The arbor joins a drill's spindle to its annular cutter, 144 mm from shoulder to shoulder, under 13 N m and 1,200 N of thrust, and slides through a fixed-height guide collar of 33 mm bore. From its lower face it takes a 19.05 mm shank 23 mm long, with two flats at 90 degrees centred at 11 mm; a 17.6 mm valve seat that rests at 28 mm on a rubber washer (20 x 1.5 mm) and a 1 mm ring for a 20 mm groove; a 16.8 mm spring above that; and the collar's 6 mm cross pin, which travels from 51 to 121 mm. At the top the spindle has a 16.98 mm spigot 4.5 mm long, a 13 mm hexagon 13 mm long, and a groove for 3.5 mm dog points 12 mm below the face. Cutting fluid is poured in from outside; 3,000 a year.

Since the cross pin stays put while the arbor slides, two slots 7 mm wide run from 46.5 to 132.5 mm. They clear the pin at both ends of its travel, and fluid enters through them.

The outside is ground to 32.96 mm for the collar. Inside, the 19.05 mm shank bore is followed by an 18 mm well for spring and seat, which leaves walls of about 7 mm. A 20 mm groove, 2.25 mm wide, holds ring and washer and squeezes the rubber by a sixth.

At the top a 17 mm recess centres on the spigot, and a 13.1 mm hexagon takes the torque. The wider well below gives the broach room for its chips. Two M5 screws hang the arbor, set at 120 and 240 degrees to miss the slots. Two 3/8-24 screws press on the shank's flats.

The material is 42CrMo4, hardened to 34 HRC and ground, since it slides and turns under load.

The part in FreeCAD (millimetres):

```python
"""Arbor."""

import math

import FreeCAD as App
import Part
from FreeCAD import Vector

EDGE = 0.5
ARBOR_D = 33
ARBOR_L = 144
NECK_D = 31
NECK_L = 8
SHANK_D = 19.05
SHANK_SCREW_D = 9.525
SHANK_SCREW_Z = 11
WELL_D, HEX, HEX_L, SEAT_Z = 18, 13, 13, 28
SPIGOT_D = 17
SPIGOT_L = 4.5
SEAT_GROOVE = (20, 2.25)
SLOT_W = 7
SLOT_ENDS = (46.5, 132.5)
NECK_SCREWS = (120, 240)
NECK_SCREW_Z = 132


def bore(d, z, depth):
    return Part.makeCylinder(d / 2, depth, Vector(0, 0, z))


def screw_hole(angle, z, d):
    """A radial hole from the axis outwards."""
    a = math.radians(angle)
    return Part.makeCylinder(d / 2, ARBOR_D, Vector(0, 0, z), Vector(math.cos(a), math.sin(a), 0))


def stepped(steps, z=0, edge=EDGE):
    """The (radius, height) profile of a shaft from its (diameter, top) steps, with both ends chamfered."""
    points = []
    for d, top in steps:
        points += [(d / 2, z), (d / 2, top)]
        z = top
    (r0, z0), (r1, z1) = points[0], points[-1]
    return [(r0 - edge, z0), (r0, z0 + edge), *points[1:-1], (r1, z1 - edge), (r1 - edge, z1)]


ARBOR = stepped([(ARBOR_D - 0.04, ARBOR_L - NECK_L), (NECK_D, ARBOR_L)], edge=1)
SHANK_SCREWS = (0, -90)
WELL_TOP, SPIGOT_FLOOR = ARBOR_L - SPIGOT_L - HEX_L - 1, ARBOR_L - SPIGOT_L - 0.5

hex_r = (HEX + 0.1) / 2 / math.cos(math.radians(30))
hex_corners = [
    Vector(hex_r * math.cos(math.radians(a)), hex_r * math.sin(math.radians(a)), ARBOR_L)
    for a in range(30, 390, 60)
]
hex_socket = Part.Face(Part.makePolygon(hex_corners + hex_corners[:1])).extrude(
    Vector(0, 0, WELL_TOP - ARBOR_L - 1)
)

slot_r = SLOT_W / 2
z0, z1 = SLOT_ENDS
a = Vector(-ARBOR_D, -slot_r, z0 + slot_r)
b = Vector(-ARBOR_D, slot_r, z0 + slot_r)
c = Vector(-ARBOR_D, slot_r, z1 - slot_r)
d = Vector(-ARBOR_D, -slot_r, z1 - slot_r)
slot_wire = Part.Wire([
    Part.Arc(a, Vector(-ARBOR_D, 0, z0), b).toShape(),
    Part.LineSegment(b, c).toShape(),
    Part.Arc(c, Vector(-ARBOR_D, 0, z1), d).toShape(),
    Part.LineSegment(d, a).toShape(),
])
slot = Part.Face(slot_wire).extrude(Vector(2 * ARBOR_D, 0, 0))

profile = [Vector(r, 0, z) for r, z in [(0, 0), *ARBOR, (0, ARBOR_L), (0, 0)]]
arbor = Part.Face(Part.makePolygon(profile)).revolve(Vector(0, 0, 0), Vector(0, 0, 1), 360)
spigot_chamfer = Part.makeCone(
    SPIGOT_D / 2, SPIGOT_D / 2 + EDGE, EDGE, Vector(0, 0, ARBOR_L - EDGE)
)
for tool in (
    bore(SHANK_D, 0, SEAT_Z),
    bore(WELL_D, 0, WELL_TOP),
    bore(SEAT_GROOVE[0], SEAT_Z - SEAT_GROOVE[1], SEAT_GROOVE[1]),
    hex_socket,
    bore(SPIGOT_D, SPIGOT_FLOOR, ARBOR_L),
    spigot_chamfer,
    slot,
):
    arbor = arbor.cut(tool)
for angle in SHANK_SCREWS:
    arbor = arbor.cut(screw_hole(angle, SHANK_SCREW_Z, SHANK_SCREW_D))
for angle in NECK_SCREWS:
    arbor = arbor.cut(screw_hole(angle, NECK_SCREW_Z, 5))

result = arbor.removeSplitter()
Part.show(result)
```
